- Holds a fire robot's inlet pipe sideways where it leaves the stern, so that a dragged hose does not bend the pipework inside.
- Datum: nominal pipe axis on the stern's flat outer face.
- Pipe: stainless; its end, where it passes the stern, is a welded-on nipple with a plain shank turned to 76.1 mm; free to slide lengthwise. Being welded, it may lie up to 2.5 mm off its place.
- The stern has an 82 mm opening and four M6 nuts at ±60 mm across, ±30 mm up and down.
- Washers are 17 mm across and 3 mm thick.
- Side load at this point: 1.2 kN.
- Room: 80 mm to one side, where a hatch begins; 51 mm downward, where the stern bends.
- Always wet.
- One per robot, 60 a year.

The pipe's position is known only after welding, so the collar is set to the pipe and then clamped. Its bore is 76.4 mm, a close slide. The four screw holes are 11 mm for M6, which lets the plate shift 2.5 mm any way; the thick washers bridge them.

Clamping friction then carries the load. Four screws at about 6 kN each, with a friction of 0.15, hold 3.6 kN against 1.2 kN.

It is a flat plate, laser-cut from 6 mm 304. Stainless steel does not rust where the pipe rubs paint away, and the 6 mm edge gives the pipe a wider bearing than the thin stern could.

At 150 × 96 mm with 12 mm corners, it reaches 75 mm sideways and 48 mm down, clear of both hatch and bend, and covers the 82 mm opening at every setting.

The part in build123d (millimetres):

```python
"""Inlet collar. Bears the hose's side pull. Its wide holes take up the welded pipes' scatter."""

from build123d import *

def corners(a, b, centre=(0, 0)):
    return [(centre[0] + i * a / 2, centre[1] + j * b / 2) for i, j in ((1, 1), (-1, 1), (-1, -1), (1, -1))]


PIPE_D = 76.1
INLET_COLLAR = (150, 96, 6)
COLLAR_SCREWS = corners(120, 60)
COLLAR_HOLE = 11


def discs(points, d, plane=Plane.XY):
    with BuildSketch(plane) as sketch:
        with Locations(*points):
            Circle(d / 2)
    return sketch.sketch


def pad(w, h, radius, plane=Plane.XY, points=((0, 0),)):
    with BuildSketch(plane) as sketch:
        with Locations(*points):
            RectangleRounded(w, h, radius) if radius else Rectangle(w, h)
    return sketch.sketch


def level(z):
    return Plane.XY.offset(z)


def drill(plane, points, d, depth):
    extrude(discs(points, d, plane), -depth, mode=Mode.SUBTRACT)


PIPE_SOCKET = PIPE_D + 0.3

w, h, t = INLET_COLLAR
with BuildPart() as collar:
    extrude(pad(w, h, 12), t)
    drill(level(t), [(0, 0)], PIPE_SOCKET, t)
    drill(level(t), COLLAR_SCREWS, COLLAR_HOLE, t)

result = collar.part
```
